A steel strap holds down a 15 kg battery in a mobile robot. Between the strap's inside and the battery's flat lid there is a gap of 4 mm, which varies with the battery's height. Something must fill it so that the battery neither rattles nor gets its lid marked.

Requirements:
- The strap is 30 mm wide, and its flat inside is 162 mm long between the bends.
- The lid is 165 mm long in that direction. The terminals stand well to either side of the strap.
- It must press on the lid all the time, also after years at up to 40 °C.
- It stays with the strap when a battery is changed.
- 4,000 a year.

The gap varies, so the filler has to be springy. A foam pad 6 mm thick, squeezed to 4 mm, gives up a third of its height. It still presses if a battery is 1 mm low, and the strap still closes if one is 1 mm high.

The pad is as wide as the strap, 30 mm, so nothing stands out to catch a cable. It is 140 mm long, which keeps it 11 mm from the bend at each end and still spreads the force over most of the lid's length. The corners have a radius of 4 mm, so they don't start to peel. It is die cut from sheet in one stroke and bonded to the strap. How much the foam sets over the years is to be tested.

The part in CadQuery (millimetres):

```python
"""Strap pad."""

import cadquery as cq

STRAP_W = 30
STRAP_PAD = (STRAP_W, 140, 6)

TRAY_EAR_R = 4

pad = (
    cq.Workplane("XY")
    .box(*STRAP_PAD, centered=(True, True, False))
    .edges("|Z")
    .fillet(TRAY_EAR_R)
)

result = pad
```
